A barn robot charges by driving a funnel over a fixed plug. This part closes the funnel's narrow end and carries it.

The datum is the inlet's centre, on the front of the robot's 8 mm steel nose plate. The nose plate has a 58 mm hole and four M5 threads at ±30 mm in both directions. The charge inlet comes from the front: its body is 56 mm in diameter, its flange 75 mm square with four screw holes on the same pattern. The funnel's four sheet walls, 2 mm thick, leave a throat 104 mm square inside and lean outward from there.

While docking, the robot may press on the funnel with its full rated thrust of 2.3 kN, toward the nose plate. Wash water, ammonia and rubbing by the plug. 300 a year. The funnel should come off without loosening anything but the inlet.

A flat square lying against the nose plate passes docking thrust straight into 8 mm of steel, so it needs little strength of its own. Stainless 304, 2 mm thick, matches the walls for welding, and scratches from the plug don't start rust as they would through paint.

The plate is 120 mm square with 5 mm corners. The walls' outer faces stand at about 54 mm from the centre, so 6 mm is left all round as a ledge for the weld.

The 58 mm hole matches the nose plate's and passes the inlet's body. Four 5.5 mm holes at ±30 mm let the inlet's own M5 screws clamp flange, funnel and nose plate together. The funnel needs no screws of its own and comes off with the inlet. Laser cutting makes the outline and all five holes in one go.

The part in OpenSCAD (millimetres):

```openscad
// Funnel back.

$fn = 96;

CLEAR_M5 = 5.5;  // clearance hole, ISO 273 medium

FUNNEL_THROAT = 104;
FUNNEL_T = 2;
INLET_PITCH = 60;
INLET_HOLE = 58;
CORNER = 5;

half = FUNNEL_THROAT / 2 + 8;
eps = 0.01;

// A square plate of side 2 * half, with rounded corners
module flat_plate(t, half, corner) {
    linear_extrude(t)
        offset(r = corner)
            offset(delta = -corner)
                square(2 * half, center = true);
}

module hole(d, t) {
    translate([0, 0, -eps])
        cylinder(d = d, h = t + 2 * eps);
}

difference() {
    flat_plate(FUNNEL_T, half, CORNER);

    hole(INLET_HOLE, FUNNEL_T);

    for (x = [-1, 1], y = [-1, 1])
        translate([x * INLET_PITCH / 2, y * INLET_PITCH / 2, 0])
            hole(CLEAR_M5, FUNNEL_T);
}
```
